Inside an optical encoder at about 120 C, this part carries the main board 10.5 mm off a metal bracket, points the light source and keeps dust from the rim of a spinning glass disc. With heights from the bracket, the disc is 33 mm across and lies between 3.1 and 4.1; a detector board 1 mm thick covers the bracket beyond x = 10.8 and within y = ±13.5, out to radius 21.9; the bracket has M2 threads at (0, ±20.5) and 2 mm holes, 2.4 mm deep, at radius 21.5, 50 and 235 degrees. On the main board sit a 4.7 mm emitter at (14.5, 0), 4.4 mm tall to its can's edge with a 5.4 mm rim, and a socket of 2.1 x 11.8 mm at x = 19.8; the cover leaves a radius of 24.4, or 23.7 at the lead toward -x, and 50,000 are needed a year.

The light must stay aimed in heat, so I mould the holder in PPS with 40% glass, which keeps its shape at 120 C.

It is a ring of 24 mm radius, its wall 1.6 mm thick at the board and 1.2 at the bracket, closed by the bracket on one side and the board on the other. The board's 12 mm hole in the middle stays open, and there only the encoder's sealed cover keeps dust out. A flat at x = -19 leaves room for the lead's wires. Beyond x = 10 a 1.5 mm bridge spans the ring on the board's side, clear of the disc. It carries a boss with a 4.8 mm bore, which guides the emitter's can with 0.05 mm all round, and a slot for the socket.

Two 1.8 mm pegs locate the ring on the bracket, and bosses at (0, ±20.5) let long M2 screws clamp board and holder together. The bosses clear the disc by 1.5 mm. Ring and bosses have 1 degree of draft.

The model, in build123d:

```python
"""Emitter holder. The main board lies at z = 0 and the bracket at z = 10.5, so z runs against the brief's heights."""

from math import cos, radians, sin, tan
from build123d import *

M2_CLEAR = 2.2
MOULD_DRAFT = 1
EDGE = 0.3
TRACK_R = 14.5
STRIP_X = 19.8
STRIP_PINS = 9
STRIP_PITCH = 1.27
STRIP_W = 2.1
HOLDER_R, HOLDER_FLAT, HOLDER_H, HOLDER_WALL = 24, 19, 10.5, 1.6
HOLDER_SCREWS, HOLDER_BOSS_R = [(0, -20.5), (0, 20.5)], 2.6
HOLDER_PEG_R, HOLDER_PEG_ANGLES, HOLDER_PEG_D, HOLDER_PEG_L = 21.5, (50, 235), 1.8, 1.8
BRIDGE_X, BRIDGE_T, EMITTER_BOSS_R, EMITTER_BOSS_H = 10, 1.5, 3.6, 4.5
LED_D = 4.7
LED_RIM = (5.4, 0.4)
LED_Z = 0.2
UP = (Align.CENTER, Align.CENTER, Align.MIN)


def polar(r, angle):
    return r * cos(radians(angle)), r * sin(radians(angle))


def lean(height, angle):
    """How far a drafted wall moves over its height."""
    return height * tan(radians(angle))


HOLDER_PEGS = [polar(HOLDER_PEG_R, a) for a in HOLDER_PEG_ANGLES]


def holder_outline(inset=0.0):
    """A circle with a flat toward the lead."""
    with BuildSketch() as outline:
        Circle(HOLDER_R - inset)
        with Locations((inset - HOLDER_FLAT, 0)):
            Rectangle(HOLDER_R, 2 * HOLDER_R, align=(Align.MAX, Align.CENTER), mode=Mode.SUBTRACT)
    return outline.sketch


with BuildPart() as holder:
    extrude(holder_outline(), HOLDER_H, taper=MOULD_DRAFT)
    extrude(holder_outline(HOLDER_WALL), HOLDER_H, taper=-MOULD_DRAFT, mode=Mode.SUBTRACT)
    # bridge over the disc's rim, with the emitter's seat
    with BuildSketch():
        Circle(HOLDER_R - HOLDER_WALL / 2)
        with Locations((BRIDGE_X, 0)):
            Rectangle(HOLDER_R, 2 * HOLDER_R, align=(Align.MIN, Align.CENTER), mode=Mode.INTERSECT)
        with Locations((STRIP_X, 0)):
            SlotOverall(STRIP_PINS * STRIP_PITCH + 2.8, STRIP_W + 0.8, rotation=90, mode=Mode.SUBTRACT)
    extrude(amount=BRIDGE_T)
    with Locations((TRACK_R, 0)):
        Cone(EMITTER_BOSS_R, EMITTER_BOSS_R - lean(EMITTER_BOSS_H, MOULD_DRAFT), EMITTER_BOSS_H, align=UP)
        Hole(LED_D / 2 + 0.05)
        Cylinder(LED_RIM[0] / 2 + 0.1, LED_Z + LED_RIM[1], align=UP, mode=Mode.SUBTRACT)
    with Locations(HOLDER_SCREWS):
        Cone(HOLDER_BOSS_R, HOLDER_BOSS_R - lean(HOLDER_H, MOULD_DRAFT), HOLDER_H, align=UP)
        Cone(M2_CLEAR / 2, M2_CLEAR / 2 + 0.1, HOLDER_H, align=UP, mode=Mode.SUBTRACT)
    with Locations(HOLDER_PEGS):
        Cone(1.7, 1.7 - lean(HOLDER_H, MOULD_DRAFT), HOLDER_H, align=UP)
    with Locations([(x, y, HOLDER_H) for x, y in HOLDER_PEGS]):
        Cylinder(HOLDER_PEG_D / 2, HOLDER_PEG_L, align=UP)
    chamfer(holder.edges().group_by(Axis.Z)[-1], EDGE)

result = holder.part
```
